We need the piece that turns the swing of an ejector link into a straight push, in a hand-held pipette. x counts up the pipette from the head's lower face, y outward from its axis.

The link holds a 2 mm pin, at x 107.6, y 9.9 at rest, in a fork with a 2.7 mm gap. The fork's end has a radius of 2.1 mm and swings 8.5°. The push goes to a ring with its top at x 95.4. It turns with the head, between a tube of 6 mm radius and a neck of 9.75 mm.

Travel is 6 mm down. The handle's end wall, x 96 to 97.6, has a slot 6.4 mm wide. Beside the slot, grooves from y 6.15 to 7.8 give guidance. The wall's inner face is the lower stop, a rib at x 111.4 the upper one. The slot runs on through this rib, to x 115.5.

The ring takes up to 38 N, the lower stop 83 N. Yearly need: 5,000.

Guidance, two stops and a push through a slotted wall are asked of one small piece. It is moulded in acetal, which slides well in the grooves. All its steps and the pin hole lie along the pin, so the tool opens without slides.

A wing 10 mm wide and 1.2 mm thick runs in the grooves. It is 7.6 mm long, which leaves the 6 mm of travel between wall and rib. Only its tips, 1.8 mm beyond the slot on each side, meet the stops: 83 / (2 x 1.8 x 1.2) = 19 MPa.

The finger, 5 x 2.1 mm, reaches 8.2 mm ahead of the body: 0.6 mm of gap, 1.6 mm of wall and the stroke. Its underside at y 6.3 clears the tube by 0.3 mm while the slider lies straight. Under load it tilts, as the link pushes further out than the ring resists: the wing's lower end sinks 0.2 mm to the grooves' inner side, and with the slope that 0.45 mm of play allows, the finger's end would drop by 0.2 + 0.45 x 8.2 / 7.6 = 0.7 mm. So the end then rests on the tube and slides along it, which acetal bears.

The eye is 2.4 mm thick, with 0.15 mm a side in the fork, and its 2.2 mm hole turns freely on the pin. The bar below it ends at y 7.6, 0.2 mm under the link.

CAD program (build123d, mm):

```python
"""Slider."""

from math import radians, tan
from build123d import *

DRAFT = 0.6
EJECT = 6
COLLAR_TOP = 95.4
NOSE_X = 96
FACE_Z = 12.5
WALL = 1.6
FOOT = (107.6, 9.9)
LINK_Z = 3
WEB_Z = 1.2
FOOT_R = 2.1
PIN_FREE = 2.2
SLIDER_X, SLIDER_STOP, SLIDER_Y, SLOT_END = NOSE_X + WALL + EJECT, 111.4, 6.3, 115.5


def turned(profile, axis=Axis.X):
    """A round body from (place along the axis, radius) points."""
    with BuildPart() as p:
        with BuildSketch(Plane.XY if axis == Axis.X else Plane.ZX):
            Polygon(*profile, align=None)
        revolve(axis=axis)
    return p.part


def ring(start, end, d, bore=0, axis=Axis.X):
    return turned([(start, bore / 2), (end, bore / 2), (end, d / 2), (start, d / 2)], axis)


def block(x0, x1, y0, y1, z0, z1):
    return Solid.make_box(x1 - x0, y1 - y0, z1 - z0, Plane((x0, y0, z0)))


def pad(centre, length, width, z0, z1, r=0, draft=DRAFT):
    """A rectangle that has its size at z0 and widens toward z1."""
    grow = abs(z1 - z0) * tan(radians(draft))
    with BuildPart() as p:
        for z, g in ((z0, 0), (z1, grow)):
            with BuildSketch(Plane((*centre, z))) as s:
                Rectangle(length + 2 * g, width + 2 * g)
                if r:
                    fillet(s.vertices(), r + g)
        loft(ruled=True)
    return p.part


def rib(x0, x1, y0, y1, z0=0, z1=FACE_Z):
    return pad(((x0 + x1) / 2, (y0 + y1) / 2), abs(x1 - x0), abs(y1 - y0), z0, z1)


with BuildPart() as p:
    add(rib(SLIDER_X + 0.1, SLIDER_STOP - 0.06, SLIDER_Y + 0.05, 7.55, 5, 0))  # wing
    add(block(COLLAR_TOP, SLIDER_X + 1, SLIDER_Y, 8.4, 0, 2.5))  # finger
    add(block(SLIDER_X, SLIDER_X + 1.4, SLIDER_Y, 11, 0, LINK_Z))
    add(block(SLIDER_X, SLOT_END - 0.5, SLIDER_Y, 7.6, 0, LINK_Z))
    add(block(SLIDER_X, FOOT[0] + FOOT_R, SLIDER_Y, FOOT[1], 0, WEB_Z))
    add(Pos(*FOOT) * ring(0, WEB_Z, 2 * FOOT_R, axis=Axis.Z))
    mirror(about=Plane.XY)
    with Locations(FOOT):
        Hole(PIN_FREE / 2)

result = p.part
```
